Cables and air lines, a bundle about 12.4 mm thick, run through the middle of a robot's hollow roll reducer, whose inner shaft spins at up to 2,700 rpm and must never touch them. From the reducer's front face, a recess 29 mm wide and 4 mm deep surrounds the way in, the spinning shaft with its 19 mm bore starts 4.5 mm down and ends 51 mm down, and the part bolted in front has a 25 mm hole and leaves 0.2 mm of gap. The recess and the part in front roll together, up to 160° each way, while the cables are held on both sides of the joint. Plugs up to 9.3 mm across must pass as well; 300 a year.

A lining inside the shaft, which turns only with the recess, does the job, and every tenth of its wall costs room for cables. It is 18 mm outside, which leaves 0.5 mm to the spinning bore all round, and 16.5 mm inside, so the wall is 0.75 mm.

It is 53 mm long and ends 2 mm past the shaft, so the cables leave it clear of the spinning edge. The cables can still rub on the pipe's own inner edge there, as they are threaded and as the joint rolls, and a sharp one would scrape them. So that edge is rounded by 0.3 mm, which leaves 0.45 mm of the wall flat at the end.

The head is 29.08 mm across and 4 mm thick, a light press in the recess. If the press ever loosens, the part in front still traps the head, because its hole is only 25 mm. The head's inner edge is chamfered by 1 mm for the cables.

Acetal slides well against cable jackets and turns cleanly at this wall. At 300 a year turning from rod needs no mould.

The model, in build123d:

```python
"""J4 cable pipe. The reducer's front face is z = 12, and the pipe runs down from it to z = -41."""

import math
from typing import NamedTuple
from build123d import *

LEAD_IN = 0.5
DOWEL_TRAVEL = 1  # a slot is so much longer than wide
PITCH = {2.5: 0.45, 3: 0.5, 4: 0.7, 5: 0.8, 6: 1.0, 8: 1.25}


class Unit(NamedTuple):
    """A strain-wave unit with its crossed-roller bearing. The flange stands on z = 0, the hub hangs below."""

    flange_d: float
    flange_t: float
    flange_pcd: float
    boss_d: float
    boss_t: float
    hub_d: float
    hub_t: float
    hub_pcd: float
    screw: float
    count: int
    shaft_d: float
    shaft_end: float
    bore: float = 0
    gear_r: float = 0  # only where the hub's screws stand in its end wall, and not round the gear
    end_t: float = 3


J4_UNIT = Unit(80, 7, 72, 40, 5, 60, 18, 52, 3, 6, 25, -39, bore=19)
PIPE_GAP = 0.5
PIPE_WALL = 0.75
PIPE_FIT = 0.08
PIPE_ROUND = 0.3  # on the far end's inner edge, where the cables rub


def rod(d, start, way, length):
    return Solid.make_cylinder(d / 2, length, Plane(start, z_dir=way))


def cone(d0, d1, start, way, length):
    return Solid.make_cone(d0 / 2, d1 / 2, length, Plane(start, z_dir=way))


def outline(circles, y=0, inset=0):
    """Arcs and their tangents round the circles (x, z, radius), at y."""
    rounds = [(x, z, r - inset) for x, z, r in circles]
    pairs = list(zip(rounds, rounds[1:] + rounds[:1]))
    normals = [math.atan2(z1 - z0, x1 - x0) - math.acos((r0 - r1) / math.hypot(x1 - x0, z1 - z0)) for (x0, z0, r0), (x1, z1, r1) in pairs]
    edges = []
    for ((x, z, r), (x1, z1, r1)), a, b in zip(pairs, normals[-1:] + normals, normals):
        sweep = (b - a) % math.tau if r > 0 else -((a - b) % math.tau)
        arc = [Vector(x + r * math.cos(t), y, z + r * math.sin(t)) for t in (a, a + sweep / 2, b)]
        edges += [Edge.make_three_point_arc(*arc), Edge.make_line(arc[2], (x1 + r1 * math.cos(b), y, z1 + r1 * math.sin(b)))]
    return Wire(edges)


def plan(circles, z=0, inset=0):
    """The same outline lying flat: circles are (x, y, radius)."""
    return outline(circles, -z, inset).rotate(Axis.X, -90)


def slot_outline(holes, mouth):
    return plan([(end * DOWEL_TRAVEL / 2, 0, holes.d / 2) for end in (-1, 1)]).moved(Plane(mouth, holes.run, holes.way).location)


def hole_shape(holes, mouth):
    mouth, way, d, depth = Vector(mouth), holes.way, holes.d, holes.depth
    if holes.how == "sink":
        return [cone(d + 2, 0, mouth - way, way, d / 2 + 1)]
    if holes.how == "slot":
        return [Solid.extrude(Face(slot_outline(holes, mouth - way)), way * (depth + 1))]
    shape = [rod(d, mouth - way, way, depth + 1)]
    if holes.how in ("bore", "seat"):
        shape.append(cone(d + 2 * LEAD_IN, d, mouth, way, LEAD_IN))
    if holes.how in ("drill", "tap", "ream"):
        core, deep = pilot(holes)
        shape += [rod(core, mouth, way, deep)] * (core < d) + [cone(core, 0, mouth + way * deep, way, 0.3 * core)]
    return shape


def pilot(holes):
    """Diameter and depth of the drill that comes first."""
    if holes.how == "tap":
        return holes.d - PITCH[holes.d], holes.depth + 2 * PITCH[holes.d]
    return (round(holes.d - 0.2, 1), holes.depth + 1) if holes.how == "ream" else (holes.d, holes.depth)


def cut(*shapes):
    add(list(shapes), mode=Mode.SUBTRACT)


def drill(table):
    cut(*(shape for holes in table for mouth in holes.mouths for shape in hole_shape(holes, mouth)))


def pipe_head(unit):
    return unit.shaft_d + 4


def pipe_profile(unit):
    """It keeps the harness off the fast hollow shaft; its head is pressed into the unit's boss, and the part bolted in front keeps it there."""
    top, outer, head = unit.flange_t + unit.boss_t, unit.bore / 2 - PIPE_GAP, (pipe_head(unit) + PIPE_FIT) / 2
    inner, neck, end = outer - PIPE_WALL, top - unit.boss_t + 1, unit.shaft_end - 2
    return [(inner, end), (outer, end), (outer, neck), (head - LEAD_IN, neck), (head, neck + LEAD_IN), (head, top), (inner + 1, top), (inner, top - 1)]


profile = pipe_profile(J4_UNIT)
table = ()

with BuildPart() as piece:
    with BuildSketch(Plane.XZ) as section:
        Polygon(*profile, align=None)
        fillet(section.vertices().sort_by_distance(profile[0])[0], PIPE_ROUND)
    revolve(axis=Axis.Z)
    if table:
        drill(table)

result = piece.part
```
